The lower skin of a walk-on sandwich hatch in a carrier's cargo deck.

- Datum: hatch centre, x along the vehicle, y across, in mm.
- Glued above it: a 15 honeycomb core, 950 x 1030, with a 0.8 aluminium skin on top.
- Below, the hatch rests on strips that run along y at x 0 and ±467.5.
- Worst load: one cargo foot, 50 x 50, with 1.47 kN midway between two strips.
- Two grip cups, 50 x 120, pass through at x ±240, y 0.
- Twenty M6 screws pass through round the rim: x ±89, ±267, ±445 and y ±99, ±297, ±495, outermost rows only.
- Damp air below. The hatch is lifted by hand, so mass matters.
- Needed: 120 a year.

This skin is the tension side of the sandwich. One foot midway between strips bends the hatch with 1.47 kN x 0.4675 m / 4 = 172 N m. Over the 15.65 mm between the skins' middles, that makes 11 kN in each.

If a width equal to the span shares it, 0.5 mm of sheet bears about 47 MPa, or 63 MPa where a cup's opening takes 120 mm of that width. Right under the foot I expect some 70 MPa, still well below the yield of 5052-H32. The back can be thinner than the top skin because no feet or boots touch it.

It is laser cut to the core's 950 x 1,030 mm, with corners of radius 20 mm. The cups' openings are 50.4 x 120.4 mm, enough to drop the cups in. The screw holes are 7.5 mm for M6, which absorbs errors between deck and hatch. The lower face is painted, and the upper one stays bare for the glue.

The part in FreeCAD (millimetres):

```python
"""Hatch back."""

import FreeCAD as App
import Part
from FreeCAD import Vector

PLAY = 0.2  # gap on each side of a grip cup
BAY = 480
HATCH_BACK_T = 0.5
HATCH = (950, 1030)
HATCH_SCREW_X, HATCH_SCREW_Y, HATCH_HOLE = 445, 495, 7.5
HATCH_SCREWS = [(i * HATCH_SCREW_X / 5, j * HATCH_SCREW_Y / 5) for i in range(-5, 6, 2) for j in range(-5, 6, 2) if 5 in (abs(i), abs(j))]
REAR_HATCH_L = HATCH[0] - BAY
REAR_HATCH_SCREWS = [(i * (HATCH_SCREW_X - BAY / 2), j * HATCH_SCREW_Y / 5) for i in (-1, 0, 1) for j in range(-5, 6, 2) if i or abs(j) == 5]
GRIP, HATCH_GRIPS, REAR_HATCH_GRIPS = (50, 120, 28), [(-BAY / 2, 0), (BAY / 2, 0)], [(0, -320), (0, 320)]
thickness = HATCH_BACK_T
rear = False


def rounded_box(size_x, size_y, size_z, radius, center):
    """Box with rounded upright edges, its base centred on a point."""
    box = Part.makeBox(size_x, size_y, size_z, center - Vector(size_x / 2, size_y / 2, 0))
    return box.makeFillet(radius, [e for e in box.Edges if e.BoundBox.ZLength > size_z / 2])


length, screws, grips = (REAR_HATCH_L, REAR_HATCH_SCREWS, REAR_HATCH_GRIPS) if rear else (HATCH[0], HATCH_SCREWS, HATCH_GRIPS)
layer = rounded_box(length, HATCH[1], thickness, 20, Vector(0, 0, 0))
cutters = [rounded_box(GRIP[0] + 2 * PLAY, GRIP[1] + 2 * PLAY, thickness + 2, 6, Vector(x, y, -1)) for x, y in grips]
cutters += [Part.makeCylinder(HATCH_HOLE / 2, thickness + 2, Vector(x, y, -1)) for x, y in screws]

result = layer.cut(cutters)
Part.show(result)
```
